At its lower corner, the robot's side skin is held to the frame by one M3 countersunk screw. The frame's face is upright. The skin's inside stands 3.07 mm away from it at the screw and leans outward by 2.2° toward the top. Without support the screw would pull the 3 mm plastic skin in and leave a dent in its gloss paint.

Fill that gap. The skin's lower edge runs 15 mm below the screw. The piece must stay with the skin when a technician takes it off, so that nothing drops into the chassis. Apart from the screw's clamping force there is no load. Two go into each robot, 200 a year.

A stack of washers can't follow the lean and would touch the skin on one edge. I make a 16 mm disc with one square face for the frame and one face cut at 2.2° for the skin. It is 3.07 mm thick at the screw and about 0.3 mm more or less at its upper and lower edges.

Printing in PA12 powder gives the wedge without a fixture, and many fit into one build. The disc bears on about 190 mm², which spreads the clamping force over the plastic. Its edge stays 7 mm above the skin's lower edge.

The hole is 3.4 mm, so the screw passes freely. The sloping face is glued to the skin, and the pad comes off with it. It has to be glued with the thick side up.

CAD program (CadQuery, mm):

```python
"""Sill pad."""

import math
import cadquery as cq

WHITE_HALF, TAPER = 136, 2.2  # half the white shells' width at the floor, and how they widen upward
SHELL = 3
FLANK_BEVEL = [(-20, -4), (0, 0), (22, 6), (41, 16), (51, 31), (53, 44)]  # (outward, inward) from the white edge
FLANK_SIDE = FLANK_BEVEL[-1][0]
CHEEK_X = 182
CHEEK_T = 8
FLANK_SCREWS = {"sill": [(-118, 183)], "low": [(-110, 385), (110, 385)], "high": [(62, 1124), (138, 1124)]}
CLEAR = {3: 3.4, 4: 4.5, 5: 5.5, 6: 6.6, 8: 9}


def edge_x(z):
    """Half the width of the white shells at that height."""
    return WHITE_HALF + z * math.tan(math.radians(TAPER))


def flank_x(z, under=0):
    """The flat side of the left flank."""
    return edge_x(z) + (FLANK_SIDE - under) / math.cos(math.radians(TAPER))


def flank_pad(level, start):
    """It fills the gap from the frame to the leaning flank, the robot's side skin. The origin lies on the frame's face at the screw; z points out to the skin, and x points up on the robot."""
    length = flank_x(FLANK_SCREWS[level][0][1], SHELL) - start
    rise = 10 * math.tan(math.radians(TAPER))
    under_skin = (
        cq.Workplane("XZ")
        .polyline([(-10, -1), (10, -1), (10, length + rise), (-10, length - rise)])
        .close()
        .extrude(10, both=True)
    )
    return (
        cq.Workplane("XY")
        .circle(8)
        .circle(CLEAR[3] / 2)
        .extrude(length + 2)
        .intersect(under_skin)
    )


def make_sill_pad():
    return flank_pad("sill", CHEEK_X + CHEEK_T)


result = make_sill_pad()
```
